- Joins an ER32 collet to a keyless ISO30 router spindle. Datum: gauge line.
- Spindle: 7:24 taper, 31.75 mm at the datum, 47.8 mm long; the only axial stop.
- Magazine fork: 50 mm flange, 3.2 to 19.1 mm in front; 60° V groove centred at 11.1 mm, root 44.3 mm.
- Collet: 8° a side, 32 mm at its seat's mouth, 37.3 mm in front; seat at least 34 mm deep. Shanks of 20 mm reach to 6 mm in front.
- Clamping nut: M40 × 1.5, rear face 24.5 mm in front, closing to 20.1 mm.
- Pull stud at the small end: M12 × 1.75, 21 mm deep; 12.98 mm pilot, 4 mm long.
- 46 mm spanner against 136 N·m.
- Pull 3 to 6 kN; 1 kN sideways, 50 mm in front.
- 30,000 rpm, G2.5; seat runout under 0.01 mm.
- Hardened steel can be ground, but not drilled, milled or threaded.
- 5,000 a year.

Taper and collet seat must be hard and true to each other, while the threads must stay tough. So this is one piece of 20MnCr5, turned from bar and case-hardened with both threads and the floor of the fork groove stopped off. Taper and socket are ground afterwards.

A 2 mm undercut behind the flange lets the wheel run out. A band 0.25 mm deep at mid-taper makes it bear at both ends. The socket runs 35.6 mm deep into a 22 mm pocket that clears the shank. At the undercut the side force bends a 31.2 mm section with a 22 mm bore: 48.8 N·m / 2,245 mm³ = 22 N/mm².

The M40 thread is 16 mm long and ends in a 2.2 mm relief before the flange. Two flats, 46 mm across, sit on the flange's rear rim and trim the rear side of the fork groove there. The balancing spot in the groove floor is drilled last, after grinding, at the place and depth that the balancing machine gives; the stopped-off floor has no hard case and still takes a carbide drill. The spot as drawn shifts the balance by about 0.5 g·mm, and G2.5 at 30,000 rpm allows only 0.8 g·mm per kilogram, so it must not be drilled at a fixed place beforehand.

The part in CadQuery (millimetres):

```python
"""Body."""

from math import radians, tan
import cadquery as cq

EDGE = 0.4  # chamfer on outside edges
RELIEF_R = 1  # root radius of the outside thread reliefs
DRILL_POINT = 140  # carbide drills
GAUGE_D, TAPER_L, TAPER = 31.75, 47.8, 7 / 24  # ISO30 spindle taper, ISO 7388-1
BAND_FROM, BAND_TO, BAND_DEPTH = 20.5, 28.5, 0.25  # relief, so that the taper bears at both ends
UNDERCUT_D, UNDERCUT_W, UNDERCUT_R = 31.2, 2, 0.5  # run-out for the grinding wheel
RAMP = 0.3  # length of the ramps into band and undercut
FLANGE_D, FLANGE_FLATS = 50, 46
FLANGE_BACK, FORK_Z, FLANGE_FRONT = -3.2, -11.1, -19.1  # tool-changer flange and the middle of its groove, ISO 7388-1
FORK_D, FORK_W, FORK_WALL, FORK_ANGLE = 44.3, 3.75, 0.25, 60  # parallel root of the V groove; 59.3 over 7 mm rollers, ISO 7388-1
FORK_EDGE = 0.2  # depth of the 30 degree chamfers at its mouth
UNDERCUT_Z = FLANGE_BACK + UNDERCUT_W
SPOT_D, SPOT_DEPTH = 3.4, 0.75  # balancing spot in the groove, to the drill's tip
NOSE_D = 40
NOSE_THREAD_L = 16
NOSE_RELIEF_D, NOSE_CHAMFER = 37.7, 1.1
SOCKET_D, SOCKET_ANGLE, MOUTH_CHAMFER = 32, 8, 0.3  # ER32 socket, ISO 15488
POCKET_D, POCKET_DEPTH = 22, 42  # room for the cutter's shank, to the drill's tip
STUD_D = 12
CORE_D = 10.2
TAP_DEPTH = 30
PILOT_D, PILOT_DEPTH, PILOT_CHAMFER = 13, 6, 0.2  # SK30 stud seat
CONE_L = 5.5
COLLET_OUT = CONE_L + 7.2  # stands out of the socket when open
GAUGE_LENGTH = 50
NOSE_Z = COLLET_OUT - GAUGE_LENGTH
NOSE_RELIEF_W = FLANGE_FRONT - NOSE_Z - NOSE_THREAD_L


def slope(angle):
    return tan(radians(angle))


def taper_r(z):
    return (GAUGE_D - TAPER * z) / 2


def fork_side(rim):
    """One side of the V groove as (r, half width), from the radius rim down to the floor."""
    edge, knee = FLANGE_D / 2 - FORK_EDGE, FORK_D / 2 + FORK_WALL
    half = FORK_W / 2 + (edge - knee) * slope(FORK_ANGLE / 2)
    return (rim, half + (rim - edge) / slope(30)), (edge, half), (knee, FORK_W / 2), (FORK_D / 2, FORK_W / 2)


SOCKET_DEPTH = (SOCKET_D - POCKET_D) / 2 / slope(SOCKET_ANGLE)


def point_length(d):
    """Height of the drill's point at diameter d."""
    return d / 2 / slope(DRILL_POINT / 2)


def rings(*places):
    """Filter for the round edges at these (r, z)."""
    return lambda e: e.geomType() == "CIRCLE" and any(
        abs(e.radius() - r) < 1e-3 and abs(e.Center().z - z) < 1e-3 for r, z in places
    )


rim = FLANGE_D / 2
low, high = BAND_FROM + RAMP, BAND_TO - RAMP
pocket_tip = NOSE_Z + POCKET_DEPTH
relief_z = FLANGE_FRONT - NOSE_RELIEF_W

section = [
    # Taper with its relief band and undercut
    (taper_r(TAPER_L), TAPER_L),
    (taper_r(BAND_TO), BAND_TO),
    (taper_r(high) - BAND_DEPTH, high),
    (taper_r(low) - BAND_DEPTH, low),
    (taper_r(BAND_FROM), BAND_FROM),
    (taper_r(UNDERCUT_Z), UNDERCUT_Z),
    (UNDERCUT_D / 2, UNDERCUT_Z - RAMP),
    (UNDERCUT_D / 2, FLANGE_BACK),
    # Flange with its fork groove
    (rim, FLANGE_BACK),
    *[(r, FORK_Z + side * half) for side in (1, -1) for r, half in fork_side(rim)[::side]],
    (rim, FLANGE_FRONT),
    # Thread relief and nose
    (NOSE_RELIEF_D / 2, FLANGE_FRONT),
    (NOSE_RELIEF_D / 2, relief_z),
    (NOSE_D / 2, relief_z),
    (NOSE_D / 2, NOSE_Z),
    # Collet socket and pocket
    (SOCKET_D / 2, NOSE_Z),
    (POCKET_D / 2, NOSE_Z + SOCKET_DEPTH),
    (POCKET_D / 2, pocket_tip - point_length(POCKET_D)),
    (CORE_D / 2, pocket_tip - point_length(CORE_D)),
    # Stud thread and pilot bore
    (CORE_D / 2, TAPER_L - TAP_DEPTH),
    (STUD_D / 2, TAPER_L - TAP_DEPTH),
    (STUD_D / 2, TAPER_L - PILOT_DEPTH),
    (PILOT_D / 2, TAPER_L - PILOT_DEPTH),
    (PILOT_D / 2, TAPER_L),
]

body = (
    cq.Workplane("XZ")
    .polyline(section)
    .close()
    .revolve(360, (0, 0, 0), (0, 1, 0))
)
body = body.edges().filter(
    rings((rim, FLANGE_FRONT), (rim, FLANGE_BACK), (taper_r(TAPER_L), TAPER_L))
).chamfer(EDGE)
body = body.edges().filter(
    rings((SOCKET_D / 2, NOSE_Z), (STUD_D / 2, TAPER_L - PILOT_DEPTH))
).chamfer(MOUTH_CHAMFER)
body = body.edges().filter(rings((PILOT_D / 2, TAPER_L))).chamfer(PILOT_CHAMFER)
body = body.edges().filter(rings((NOSE_D / 2, NOSE_Z))).chamfer(NOSE_CHAMFER)
body = body.edges().filter(rings((UNDERCUT_D / 2, FLANGE_BACK))).fillet(UNDERCUT_R)
body = body.edges().filter(
    rings((NOSE_RELIEF_D / 2, FLANGE_FRONT), (NOSE_RELIEF_D / 2, relief_z))
).fillet(RELIEF_R)

# Spanner flats on the rear rim, with their edges broken
flat = FLANGE_FLATS / 2
flats = (
    cq.Workplane("XZ")
    .polyline([
        (flat, FORK_Z),
        (FLANGE_D, FORK_Z),
        (FLANGE_D, FLANGE_BACK),
        (flat - EDGE, FLANGE_BACK),
        (flat, FLANGE_BACK - EDGE),
    ])
    .close()
    .extrude(rim, both=True)
)
body = body.cut(flats).cut(flats.mirror("YZ"))

# Balancing spot
spot = (
    cq.Workplane("XY", origin=(0, FORK_D / 2, FORK_Z))
    .polyline([
        (0, -SPOT_DEPTH),
        (SPOT_D / 2, point_length(SPOT_D) - SPOT_DEPTH),
        (SPOT_D / 2, SPOT_DEPTH),
        (0, SPOT_DEPTH),
    ])
    .close()
    .revolve(360, (0, 0, 0), (0, 1, 0))
)
result = body.cut(spot)
```
